- Turns with a camera's pan motor and carries its tilt motor, inside a dome. Datum: the pan axis, at the motor's output face; z outward.
- Pan motor: four M3 threads on a 22 mm circle, at 45 degrees to x; leads come out of its 8 mm bore.
- Tilt motor: 35 mm across, its axis along x at z = 28. Its mounting face is at x = 41 and looks outward, with the same four threads.
- A light shroud of about 60 g stands on the part at x = -36 and -56, and is screwed on from the front.
- Torque: up to 0.2 N m on either axis; pan 170 degrees each way.
- Everything but the shroud must turn within a radius of 70 mm, and nothing may shine behind the smoked dome.
- Ten a year.

Both motors bolt to flat faces at right angles, so one bend in a strip makes the whole part. I take 2 mm aluminium, 36 mm wide to match the motor. The base lies on the pan motor, and the upright's inner face stands at x = 41, against the tilt motor.

The base runs on to x = -62, opposite the tilt motor, and carries the shroud there. Its far corners turn at 65 mm radius. Two M3 clinch nuts take the shroud's screws, since nobody can hold a nut behind the base.

An 8 mm hole on the axis lets the leads through. It leaves 28 mm of width. The tilt motor's 0.2 N m twists the base along its length, and gives 3 × 200 / (28 × 2²) = 5.4 MPa of shear there, which is little for aluminium.

Laser cutting places all holes in the flat, so only the bend decides how square the axes are. Black anodising keeps it dark behind the dome.

CAD program (CadQuery, mm):

```python
"""Pan yoke. The pan motor's output face, z = 0 in the brief, lies at z = 24 here."""

import cadquery as cq

CLEAR = {3: 3.4, 4: 4.5, 5: 5.5, 6: 6.6, 8: 9}  # clearance holes, ISO 273 medium
CLINCH = {3: 4.2, 4: 5.4, 5: 6.4, 6: 8.7}  # holes of self-clinching nuts
MEDIUM = 2
GIMBAL_L = 16
GIMBAL_PCD = 22
PAN_Z = 8
TILT_Z = 52
TILT_X = 41
YOKE_Z, YOKE_W, YOKE_TAIL, LINER_POSTS = PAN_Z + GIMBAL_L, 36, 62, (-36, -56)
YOKE_HOLE = 8


yoke = (
    cq.Workplane("XZ")
    .polyline([
        (-YOKE_TAIL, YOKE_Z),
        (TILT_X + MEDIUM, YOKE_Z),
        (TILT_X + MEDIUM, TILT_Z + 14),
        (TILT_X, TILT_Z + 14),
        (TILT_X, YOKE_Z + MEDIUM),
        (-YOKE_TAIL, YOKE_Z + MEDIUM),
    ])
    .close()
    .extrude(YOKE_W / 2, both=True)
    .edges(cq.selectors.NearestToPointSelector((TILT_X, 0, YOKE_Z + MEDIUM)))
    .fillet(MEDIUM)
    .edges(cq.selectors.NearestToPointSelector((TILT_X + MEDIUM, 0, YOKE_Z)))
    .fillet(2 * MEDIUM)
)

yoke = (
    yoke.copyWorkplane(cq.Workplane("XY", origin=(0, 0, YOKE_Z)))
    .pushPoints([(0, 0)])
    .circle(YOKE_HOLE / 2)
    .cutBlind(MEDIUM)
    .copyWorkplane(cq.Workplane("XY", origin=(0, 0, YOKE_Z)))
    .polarArray(GIMBAL_PCD / 2, 45, 360, 4)
    .circle(CLEAR[3] / 2)
    .cutBlind(MEDIUM)
    .copyWorkplane(cq.Workplane("XY", origin=(0, 0, YOKE_Z)))
    .pushPoints([(x, 0) for x in LINER_POSTS])
    .circle(CLINCH[3] / 2)
    .cutBlind(MEDIUM)
    .copyWorkplane(cq.Workplane("YZ", origin=(TILT_X, 0, TILT_Z)))
    .polarArray(GIMBAL_PCD / 2, 45, 360, 4)
    .circle(CLEAR[3] / 2)
    .cutBlind(MEDIUM)
)

result = yoke
```
